- The part guides a stirrer shaft at the lower end of a hollow spindle.
- Shaft: ground, 9.525 mm. It turns with the spindle and slides only when its height is set by hand.
- Spindle: a 13 mm bore, 15 mm deep from its lower face. The wall around it is only 2 mm thick, and its outside is a ground journal that must stay round.
- A second guide of 9.6 mm bore ends at the spindle's top, 174 mm above the lower face.
- The paddle hangs 340 mm below the spindle; sideways play there should stay under 0.3 mm.
- If the paddle jams, the shaft presses sideways with about 120 N.
- Warm vapour of water and dilute acid rises from below.
- 4,000 are needed a year.

The shaft does not turn in this bush, so wear is slight and no bearing metal is needed. 303 stainless turns well; how long it stands the acid vapour is to be tested. Seat and bore are cut in one chucking, which keeps them concentric.

The bore is 9.55 mm, closer than the upper guide's 9.6 mm. With 9.6 mm here too, there would be 0.075 mm of play at both ends of 174 mm, and the paddle could move about 0.18 mm to a side, or 0.37 mm in all. That would miss the 0.3 mm allowed by 0.07 mm. With 0.025 mm of play here and 0.075 mm in the upper guide, the paddle moves (0.025 × 514 + 0.075 × 340) / 174 = 0.22 mm in all. The bush uses the full 15 mm of its seat, so a jammed paddle's 120 N presses with 120 / (9.55 × 15) = 0.8 MPa on average. The shaft leans, and bears mostly on the lower edge; even on 1 mm of length that would be 120 / (9.55 × 1) = 12.6 MPa, far below the 200 MPa or so that 303 stands.

A press fit would swell the 2 mm wall and spoil the ground journal. The outside is therefore 12.97 mm, which leaves a 0.03 mm gap for retaining compound. While this sets, a greased shaft through both guides keeps the bush in line, so that the close bore doesn't bind. Chamfers of 0.3 mm help the bush into its seat and the shaft into the bush.

CAD program (build123d, mm):

```python
"""Spindle bush. Is set in with retaining compound: a press would swell the spindle's thin ground journal."""

from typing import NamedTuple
from build123d import *

SPINDLE_BUSH_BORE = 9.55  # closer than the upper guide's 9.6, to keep the paddle's play under 0.3
SPINDLE_BUSH_D = 13
SPINDLE_BUSH_L = 15


class Rounded(NamedTuple):
    d: float
    z: float
    r: float


def half_section(*corners):
    """The half section of a round piece from its corners: (diameter, z), (diameter, z, chamfer) or Rounded."""
    points, outline = [Vector(c[0] / 2, c[1]) for c in corners], []
    for k, (corner, point) in enumerate(zip(corners, points)):
        neighbours, chamfered = (points[k - 1], points[(k + 1) % len(points)]), len(corner) > 2 and not isinstance(corner, Rounded)
        outline += [point + (n - point).normalized() * corner[2] for n in neighbours] if chamfered else [point]
    with BuildSketch(Plane.XZ) as section:
        with BuildLine():
            Polyline(outline, close=True)
        make_face()
        for corner, point in zip(corners, points):
            if isinstance(corner, Rounded):
                fillet(section.vertices().sort_by_distance(point)[0], corner.r)
    return section.sketch


def ring_section(bore, d, z0, z1, edge=0):
    e = (edge,) if edge else ()
    return half_section((bore, z0, *e * bool(bore)), (d, z0, *e), (d, z1, *e), (bore, z1, *e * bool(bore)))


with BuildPart() as bush:
    revolve(ring_section(SPINDLE_BUSH_BORE, SPINDLE_BUSH_D - 0.03, 0, SPINDLE_BUSH_L, 0.3), Axis.Z)

result = bush.part
```
